- Works the lock of a plug-in module: turning it swings a steel pawl out, then draws the pawl onto the back of a sheet-metal plate.
- Datum: the seat under its head. The plastic rim is 2.2 mm thick there, with a 4.12 mm hole; the 1 mm plate follows.
- The pawl is 3 mm thick, tapped M3 x 0.5, and rests 3.5 to 6.5 mm from the seat. The screw's drag must swing it.
- Rim and plate may be squeezed by 0.2 mm, no more, at any torque up to 0.5 N·m.
- A plastic cradle with a 2.45 mm hole supports the far end, 11.3 to 12.7 mm from the seat. Room ends at 14.2 mm.
- A light spring, 3.2 mm inside, sits between pawl and cradle.
- Head recess 6.8 mm wide; No. 2 cross-head driver.
- It must stay captive and not shake loose. 60,000 a year.

The squeeze limit shapes this screw. Rim and plate measure 3.2 mm, so a 4 mm shoulder 3.0 mm long stops the pawl after 0.2 mm. From then on a harder pull only presses steel on steel.

At 0.5 N·m the pull is about 0.5 / (0.2 x 0.003) = 830 N. The relief behind the shoulder, 2.35 mm across, carries it at 190 MPa, which boron steel 23MnB4 hardened to class 10.9 bears easily.

The M3 thread ends 6.1 mm from the seat. A plain 2.35 mm pilot follows, which passes the pawl's thread and runs in the cradle. A pawl unscrewed too far therefore comes off the thread and strains nothing.

A 1.2 mm hole in the thread takes a nylon pellet. Its drag swings the pawl and keeps the screw from shaking loose. A groove at 12.8 mm holds a 1.9 mm E-clip behind the cradle.

The blank is cold-headed with its cross recess, thread and grooves are rolled, and the pellet's hole is drilled before hardening.

The part in CadQuery (millimetres):

```python
"""Lock screw."""

import cadquery as cq

BAY_SHEET = 1
RIM_BACK = -25
LOCK_SEAT_Y = -27.2
LOCK_D, LOCK_PITCH, LOCK_L, HEAD_D, HEAD_H = 3, 0.5, 14.1, 6.5, 2.2
SQUEEZE = 0.2  # by which the rim and the screw give when the pawl is on the shoulder
SHOULDER_D, SHOULDER_L = 4, RIM_BACK + BAY_SHEET - SQUEEZE - LOCK_SEAT_Y
THREAD_FROM, THREAD_TO, PILOT_D = SHOULDER_L + LOCK_PITCH, 6.1, 2.35  # the pilot just passes the pawl's thread
CLIP_D = 1.9
CLIP_T = 0.5
CLIP_AT = 12.8
PELLET_D = 1.2
PELLET_L = 1.2
PELLET_AT = 4.8
CROSS = [(x * c - y * s, x * s + y * c) for c, s in ((1, 0), (0, 1), (-1, 0), (0, -1)) for x, y in ((0.9, -0.5), (1.9, -0.4), (1.9, 0.4), (0.9, 0.5))]
CROSS_DEPTH = 1.7
CROSS_CORE = [(0.95, HEAD_H), (0.95, HEAD_H - CROSS_DEPTH), (0, HEAD_H - CROSS_DEPTH - 0.5)]
HEAD_PROFILE = [(HEAD_D / 2, 0), (HEAD_D / 2, 0.9), (HEAD_D / 2 - 0.1, 1.4), (HEAD_D / 2 - 0.5, 1.95), (HEAD_D / 2 - 1.1, HEAD_H)]
PILOT = [(0, -LOCK_L), (PILOT_D / 2 - 0.2, -LOCK_L), (PILOT_D / 2, 0.2 - LOCK_L), (PILOT_D / 2, -THREAD_TO)]
SHOULDER = [(SHOULDER_D / 2, -SHOULDER_L), (SHOULDER_D / 2, 0)]
GROOVES = [(CLIP_D, CLIP_AT, CLIP_AT + CLIP_T + 0.05), (PILOT_D, SHOULDER_L, THREAD_FROM)]  # the clip's and the thread's relief: d, from, to
PELLET_SEAT = (LOCK_D / 2, 0, -PELLET_AT)

screw = (
    cq.Workplane("XZ")
    .moveTo(*HEAD_PROFILE[1])
    .spline(HEAD_PROFILE[2:], includeCurrent=True)
    .polyline(
        [*CROSS_CORE, *PILOT, (LOCK_D / 2, 0.2 - THREAD_TO), (LOCK_D / 2, -SHOULDER_L), *SHOULDER, HEAD_PROFILE[0]],
        includeCurrent=True,
    )
    .close()
    .revolve(360, (0, 0, 0), (0, 1, 0))
)

for diameter, start, end in GROOVES:
    groove = (
        cq.Workplane("XY", origin=(0, 0, -end))
        .circle(diameter / 2 + 1)
        .circle(diameter / 2)
        .extrude(end - start)
    )
    screw = screw.cut(groove)

cross = cq.Workplane("XY", origin=(0, 0, HEAD_H - CROSS_DEPTH)).polyline(CROSS).close().extrude(HEAD_H)
pellet_hole = cq.Workplane("YZ", origin=PELLET_SEAT).circle(PELLET_D / 2).extrude(-PELLET_L)

result = screw.cut(cross).cut(pellet_hole)
```
